The steel plunger of a small hand-pumped oil press, 9.97 mm across with an O-ring and backup ring on it, needs a 10 mm bore that withstands about 600 strokes of 10.3 mm a day. Depths run forward from a shoulder in the aluminium pump block: an M20 x 1 thread to 13.5 mm, a 17 mm bore from 16.7 to 25.5 mm, and the end of the hole at 26 mm, where the oil passage starts; the plunger's seals sweep from 8.6 to 22.7 mm and its tip reaches 25.5 mm. Behind the shoulder is a room 23 mm across, through which the part is fitted and where the plunger's 22 mm head comes within 4.5 mm of the shoulder; oil at up to 28 MPa in front must not leak round the part into this room, and 300 parts are needed a year.

Aluminium would wear under a steel plunger, so the bore gets its own steel sleeve. I turn it from 42CrMo4, nitride the bore 0.3 mm deep and hone it for the sliding seals.

Oil pushes the sleeve backwards with 28 MPa x 148 mm², the ring between 17 and 10 mm, or 4.2 kN. The M20 x 1 thread holds that, with a 22 mm collar tight on the shoulder. The collar is 4 mm thick, which leaves 0.5 mm to the plunger's head.

An O-ring on the 16.96 mm nose, 21.5 mm from the shoulder, seals against the block. Its groove leaves the thinnest wall, 2 mm, which sees about 86 MPa of hoop stress at 28 MPa.

No spanner fits round the collar in a 23 mm room, so a 12 mm hexagon key turns it from inside, and the plunger later passes through the same socket. Below the socket a cone narrows from 12.2 to 10 mm and leads the plunger's O-ring in uncut.

The model, in build123d:

```python
"""Pump sleeve. z = 0 is the block's shoulder and z points backward, so depths into the block are negative."""

import math
from build123d import *

RUN = 0.04  # running or locating clearance, taken off the shaft
SLIP = 0.1  # loose sliding clearance
BREAK = 0.3
EDGE = 0.5
EXTRA_FINE = 1
PLUNGER_D = 10
SLEEVE_D, SLEEVE_T, SLEEVE_THREAD, SLEEVE_THREAD_L, SLEEVE_NOSE_D, SLEEVE_L, SLEEVE_KEY = 22, 4, 20, 12, 17, 25, 12
SLEEVE_RING = (14, 1.8)
SLEEVE_RING_Z = -21.5
SLEEVE_SOCKET_Z = -1.5
SLEEVE_BORE_Z = -4
GROOVE_W = {1.5: 2, 1.8: 2.4, 2: 2.6, 2.5: 3.3}  # by the O-ring's cord
UP = (0, 0, 1)


def outline(points, at=(0, 0, 0), way=UP):
    corners = [Vector(p[0] / 2, p[1]) for p in points]
    path = []
    for k, (point, corner) in enumerate(zip(points, corners)):
        beside = corners[k - 1], corners[(k + 1) % len(corners)]
        path += [corner + (other - corner).normalized() * point[2] for other in beside] if len(point) > 2 else [corner]
    frame = Plane(origin=at, z_dir=way)
    with BuildSketch(Plane(origin=at, x_dir=frame.x_dir, z_dir=-frame.y_dir)) as half:
        Polygon(*path, align=None)
    return half.sketch


def stud(d, pitch, shoulder, length):
    """A male thread from its relief at the shoulder to its chamfered tip; a negative length points down."""
    root, step = d - 1.5 * pitch, math.copysign(pitch, length)
    return [(root, shoulder), (root, shoulder + 2 * step), (d, shoulder + 2.75 * step), (d, shoulder + length - 0.75 * step), (root, shoulder + length)]


def ring_groove(d, ring, middle, backup=0):
    """backup: the thickness of a backup ring above the O-ring."""
    low, high = middle - GROOVE_W[ring[1]] / 2, middle + GROOVE_W[ring[1]] / 2 + backup
    return [(d, low), (ring[0], low), (ring[0], high), (d, high)]


def step(d, start, end):
    return [(d, start), (d, end)]


def hexagon(af, z):
    with BuildSketch(Plane.XY.offset(z)) as section:
        RegularPolygon(af / 2, 6, major_radius=False)
    return section.sketch


nose = SLEEVE_NOSE_D - RUN
with BuildPart() as sleeve:
    revolve(outline([(PLUNGER_D, -SLEEVE_L, BREAK), (nose, -SLEEVE_L, EDGE), *ring_groove(nose, SLEEVE_RING, SLEEVE_RING_Z), (nose, -SLEEVE_THREAD_L),
                     *stud(SLEEVE_THREAD, EXTRA_FINE, 0, -SLEEVE_THREAD_L)[::-1], (SLEEVE_D, 0), (SLEEVE_D, SLEEVE_T, EDGE),
                     *step(SLEEVE_KEY + 2 * SLIP, SLEEVE_T, SLEEVE_SOCKET_Z), (PLUNGER_D, SLEEVE_BORE_Z)]), Axis.Z)
    extrude(hexagon(SLEEVE_KEY + SLIP, 0), SLEEVE_T, mode=Mode.SUBTRACT)

result = sleeve.part
```
